Design the removable housing that carries and seals a 13.97 mm steering shaft where it leaves the hull of an underwater vehicle. Measured outward from the hull's axis, the hull offers an M24 x 1.5 thread from 78 to 95. It ends in a flat seat 37 mm across, with an O-ring groove in it that reaches 32 mm diameter.

The shaft runs in two flanged plastic bushes, pressed into 18 mm seats 6 mm deep, with flanges 1.5 mm thick. Its collar bears on the outer flange at 100.5; a gear with its washer turns inside, up to 71.5. Two 13.2 x 2.65 mm O-rings keep out 2.01 MPa of sea water. A knock on the fin puts 200 N sideways on the shaft at 218. The hull is of 6061, and forty housings are needed a year.

Bushes and seals must share one axis, so the housing is a single turned screw plug with thread, bore and grooves cut in one chucking. It is of 6061 like the hull, which avoids a galvanic couple at the thread.

The bushes sit at the two ends, as far apart as the room allows. With their middles about 19.5 mm apart, the knock loads the outer one with 200 × 141.5 / 19.5 = 1,450 N, or some 15 MPa on the plastic.

Between them lie two grooves of 18.4 mm diameter, 3.2 mm wide, which squeeze the O-rings by 16 %. The bore is 14.3 mm, wider than the bushes', so the shaft runs clear of the aluminium. Some 1.9 mm of wall remains outside the grooves.

The 35 mm head covers the hull's O-ring groove. It is 4 mm thick and has two holes, 3 mm wide and 2 deep, for a pin spanner. The nose ends at 73.5, so the inner flange stays 0.5 mm off the gear's washer.

CAD program (FreeCAD, mm):

```python
"""Fin gland."""

import FreeCAD as App
import Part
from FreeCAD import Vector

FIN_RING = (13.2, 2.65)
GROOVE = {5.3: (7.2, 4.3), 3.55: (4.8, 2.85), 2.65: (3.2, 2.2), 1.8: (2.5, 1.4)}
LARGE_PORT = (24, (27, 1.8))
GLAND_SEAT = 95
GLAND_HEAD_D = 35
GLAND_TOP = 99
GLAND_NOSE = 73.5
GLAND_THREAD_END = 78
GLAND_BORE, GLAND_GROOVES, GLAND_KEY_R = 14.3, (81.6, 87.6), 14
BUSH_D = 18
BUSH_L = 6
FIN_SHAFT_D = 14


def half(*points):
    """A half section of (radius, height) corners, to revolve about Z."""
    corners = [Vector(x, 0, z) for x, z in points]
    return Part.Face(Part.makePolygon(corners + corners[:1]))


THREAD_RELIEF = (2.2, 3)  # under a port thread's diameter, and its width
GLAND_GROOVE = (FIN_SHAFT_D + 2 * GROOVE[FIN_RING[1]][1], GROOVE[FIN_RING[1]][0])
GLAND_KEY = (3, 2)  # holes for a pin spanner

r, nose = LARGE_PORT[0] / 2, (LARGE_PORT[0] - THREAD_RELIEF[0]) / 2
gland = half((GLAND_BORE / 2, GLAND_NOSE), (nose, GLAND_NOSE), (nose, GLAND_THREAD_END - 1), (r, GLAND_THREAD_END), (r, GLAND_SEAT - THREAD_RELIEF[1]), (nose, GLAND_SEAT - THREAD_RELIEF[1]), (nose, GLAND_SEAT),
             (GLAND_HEAD_D / 2, GLAND_SEAT), (GLAND_HEAD_D / 2, GLAND_TOP - 0.5), (GLAND_HEAD_D / 2 - 0.5, GLAND_TOP), (GLAND_BORE / 2, GLAND_TOP)).revolve(Vector(0, 0, 0), Vector(0, 0, 1), 360)

cuts = [Part.makeCylinder(BUSH_D / 2, BUSH_L, Vector(0, 0, z)) for z in (GLAND_TOP - BUSH_L, GLAND_NOSE)]
for z in GLAND_GROOVES:
    cuts.append(Part.makeCylinder(GLAND_GROOVE[0] / 2, GLAND_GROOVE[1], Vector(0, 0, z)))
for x in (GLAND_KEY_R, -GLAND_KEY_R):
    cuts.append(Part.makeCylinder(GLAND_KEY[0] / 2, GLAND_KEY[1], Vector(x, 0, GLAND_TOP - GLAND_KEY[1])))

result = gland.cut(cuts).removeSplitter()
Part.show(result)
```
